On a robot track, the drive stands on an 18 mm thick plate that slides on a steel deck until pinion and rack mesh correctly, and something fixed to the deck must push the plate's edge finely and then keep its place. The same piece is to work in two positions, 24 mm from one edge of the plate and 85 mm from another, so 240 are needed a year. While the plate's own clamping screws are slack it takes up to 3.7 kN in the first position, where the teeth push pinion and rack apart, and up to 9.7 kN in the second, where it takes the drive's thrust along the track. A fitter sets it with ordinary spanners from above and from the side.

A fine push that stays put calls for a screw with a lock nut in a fixed block. An M10 thread right through the block gives 1.5 mm a turn, and the two distances need only screws of different length.

The thread's axis is 14 mm above the deck. That meets the edge of the 18 mm plate and leaves 4.8 mm under the corners of a 16 mm hexagon, so head and nut can turn.

The block is 70 mm long and 25 mm square. Two M10 screws in 11 mm holes, 46 mm apart, straddle the thread and hold it down. M8 screws, at 25 kN each and friction of 0.15, would resist 7.5 kN, twice the load in the first position but 2.2 kN short of that in the second. M10 screws of class 12.9, at 40 kN each, resist 12 kN, 2.3 kN more than the greater load. The greater load's tilt, 9.7 kN × 14 mm = 136 N m, is small against their 80 kN × 12.5 mm = 1,000 N m. The deck's designer is asked for M10 threads, 18 mm deep, under both positions; screws 40 mm long reach 15 mm into them.

It is sawn from C45 square bar, drilled, tapped and blackened. Nothing needs milling, since the screw makes up any error.

The part in build123d (millimetres):

```python
"""Adjusting block."""

from collections import namedtuple
from build123d import *

DOWN = (0, 0, -1)
NEAR = (0, -1, 0)
SIDES = (-1, 1)
ON_FLOOR = (Align.CENTER, Align.CENTER, Align.MIN)
HANGING = (Align.CENTER, Align.CENTER, Align.MAX)
PITCH = {5: 0.8, 6: 1, 8: 1.25, 10: 1.5, 12: 1.75, 16: 2, 24: 3}
CLEAR = {5: 5.5, 6: 6.6, 8: 9, 10: 11, 12: 13.5, 16: 18}
ADJUSTER_L, ADJUSTER_W, ADJUSTER_H, ADJUSTER_HOLE, ADJUSTER_AXIS = 70, 25, 25, 23, 14
Drilled = namedtuple("Drilled", "at along d depth tap pitch through")


def tapped(size, depth, points, along=DOWN, through=False, pitch=None):
    """Tapped holes: depth is that of the full thread."""
    pitch = pitch or PITCH[size]
    return [Drilled(p, along, round(size - pitch + 0.01, 1), depth, size, pitch, through) for p in points]


def plain(d, depth, points, along=DOWN):
    """Drilled holes through a wall of that depth."""
    return [Drilled(p, along, d, depth, None, None, True) for p in points]


def facing(at, way):
    """A place whose z axis points that way."""
    return Location(Plane(at, x_dir=(0, 1, 0) if way[0] else (1, 0, 0), z_dir=way))


def drill(holes):
    """Cuts a table of holes into the part being built; under a blind thread the core runs three pitches deeper."""
    for kind in dict.fromkeys(h[2:] for h in holes):
        d, depth, tap, pitch, through = kind
        with Locations(*[facing(h.at, [-v for v in h.along]) for h in holes if h[2:] == kind]):
            Cylinder((tap or d) / 2, depth, align=HANGING, mode=Mode.SUBTRACT)
            if not through:
                Cylinder(d / 2, depth + 3 * pitch, align=HANGING, mode=Mode.SUBTRACT)


ADJUSTER_HOLES = (plain(CLEAR[10], ADJUSTER_H, [(s * ADJUSTER_HOLE, 0, ADJUSTER_H) for s in SIDES])
                  + tapped(10, ADJUSTER_W, [(0, ADJUSTER_W / 2, ADJUSTER_AXIS)], NEAR, True))

with BuildPart() as part:
    Box(ADJUSTER_L, ADJUSTER_W, ADJUSTER_H, align=ON_FLOOR)
    drill(ADJUSTER_HOLES)

result = part.part
```
